- Cover over the right load wheel of a driverless warehouse truck. It keeps feet and pallet debris off the tyre.
- Datum: wheel axle, and the outer face of the leg channel. The floor is 165 mm below the axle.
- Tyre: 330 mm diameter, from 45 to 145 mm outboard.
- The leg channel lies inboard of the datum face and reaches 100 mm above and below the axle.
- Side plates close the cover: the inner one's face is 30 mm inboard, the outer one's 183 mm outboard.
- Behind, it meets a flat plate 177 mm from the axle. Two M6 screws come through that plate 160 mm outboard, 23 and 57 mm below the axle.
- A 16 mm cable tube crosses the rear wall 132 mm outboard and 79 mm below the axle, slanted 55° from straight ahead.
- Nothing may stand more than 180 mm ahead of the axle.
- 200 a year, indoors.

The cover has to follow the tyre closely, clear the leg and bolt to a flat plate. One strip of 6 mm S235 does this, laser-cut and then rolled.

Its inner radius is 171 mm, 6 more than the tyre's. At the rear the arc runs straight down into a flat wall, which lies on the plate and ends 62 mm above the floor. In front the arc runs on down to axle height, 177 mm ahead and so within the 180, and from there a flat wall reaches down to 35 mm above the floor. An arc that stopped 165 mm ahead of the axle and 64 mm above it would leave the tyre open ahead from the floor up to 229 mm, so a foot or debris in front of the wheel could get under it. This front spans from 1 to 150 mm outboard and no further, because an obstacle sensor looks out ahead from 154 to 182 mm. Outboard of it the arc does stop at 165 mm. The cable tube goes in from below and then back into its slot, because the front wall bars its slanted end from ahead.

The strip is 213 mm wide, so it fills the space between the side plates. Its inner 31 mm would hit the leg channel, so both ends are notched there up to 37° above the axle. The notch edge then lies about 103 mm up, just over the channel's 100.

The two screw holes are tapped M6 in the 6 mm wall, so no nuts are needed beside the tyre. The tube's slot is 42 × 18 mm, because a 16 mm tube at 55° cuts a long opening.

CAD program (CadQuery, mm):

```python
"""Hood. The rolled band over a load wheel, drawn about the axle for the right leg.

x runs outboard from the truck's middle, so the leg channel's outer face lies at x = 500; y runs ahead and z up from the axle.
"""

import math
import cadquery as cq

LEG_TIP = 1905
CHANNEL_X = 500
LEG_WIRE = (600, 86)
AXLE_Y = 1740
LOAD_R = 165
HOOD_R, HOOD_T, HOOD_IN, HOOD_OUT, HOOD_BOTTOM, HOOD_NOTCH = 177, 6, 470, 689, 62, 37
HOOD_SCREWS = [(660, 108), (660, 142)]
CONDUIT_D = 16
CONDUIT_ANGLE = 55
CONDUIT_KNEE = (HOOD_OUT - HOOD_T - CONDUIT_D / 2, 1596)
HOOD_SLOT = (42, 18)
FRONT_OUT, FRONT_BOTTOM = 650, 35  # the front wall covers the tyre, and ends short of the leg sensor's view

CONDUIT_SLOPE = math.tan(math.radians(CONDUIT_ANGLE))

HOOD_FRONT = math.sqrt(HOOD_R ** 2 - (LEG_TIP - AXLE_Y) ** 2)
low, front_low = HOOD_BOTTOM - LOAD_R, FRONT_BOTTOM - LOAD_R
inner_r = HOOD_R - HOOD_T

band = (
    cq.Workplane("YZ", origin=(HOOD_IN, 0, 0))
    .moveTo(-HOOD_R, low)
    .lineTo(-HOOD_R, 0)
    .threePointArc((0, HOOD_R), (HOOD_R, 0))
    .lineTo(HOOD_R, front_low)
    .lineTo(inner_r, front_low)
    .lineTo(inner_r, 0)
    .threePointArc((0, inner_r), (-inner_r, 0))
    .lineTo(-inner_r, low)
    .close()
    .extrude(HOOD_OUT - HOOD_T - HOOD_IN)
)

# the notches clear the leg channel
tip = (2 * HOOD_R * math.cos(math.radians(HOOD_NOTCH)), 2 * HOOD_R * math.sin(math.radians(HOOD_NOTCH)))
notches = (
    cq.Workplane("YZ", origin=(HOOD_IN, 0, 0))
    .polyline([(0, 0), tip, (tip[0], -HOOD_R), (-tip[0], -HOOD_R), (-tip[0], tip[1])])
    .close()
    .extrude(CHANNEL_X + 1 - HOOD_IN)
)

# outboard of the front wall the arc stops on the line to here, and the leg sensor looks out below
end = (2 * (LEG_TIP - AXLE_Y), 2 * HOOD_FRONT)
view = (
    cq.Workplane("YZ", origin=(FRONT_OUT, 0, 0))
    .polyline([(0, 0), end, (end[0], -HOOD_R), (0, -HOOD_R)])
    .close()
    .extrude(HOOD_OUT - FRONT_OUT)
)

screws = (
    cq.Workplane("XZ", origin=(0, -HOOD_R, -LOAD_R))
    .pushPoints(HOOD_SCREWS)
    .circle(6 / 2)
    .extrude(-(HOOD_T + 1))
)

# the slot where a leg sensor's cable crosses the wall on its slant
slot_y = AXLE_Y - HOOD_R + HOOD_T / 2
slot_x = CONDUIT_KNEE[0] - (CONDUIT_KNEE[1] - slot_y) * CONDUIT_SLOPE
conduit_slot = (
    cq.Workplane("XZ", origin=(0, HOOD_T - HOOD_R, -LOAD_R))
    .center(slot_x, LEG_WIRE[1])
    .rect(*HOOD_SLOT)
    .extrude(HOOD_T)
    .edges("|Y")
    .fillet(6)
)

result = band.cut(notches).cut(view).cut(screws).cut(conduit_slot)
```
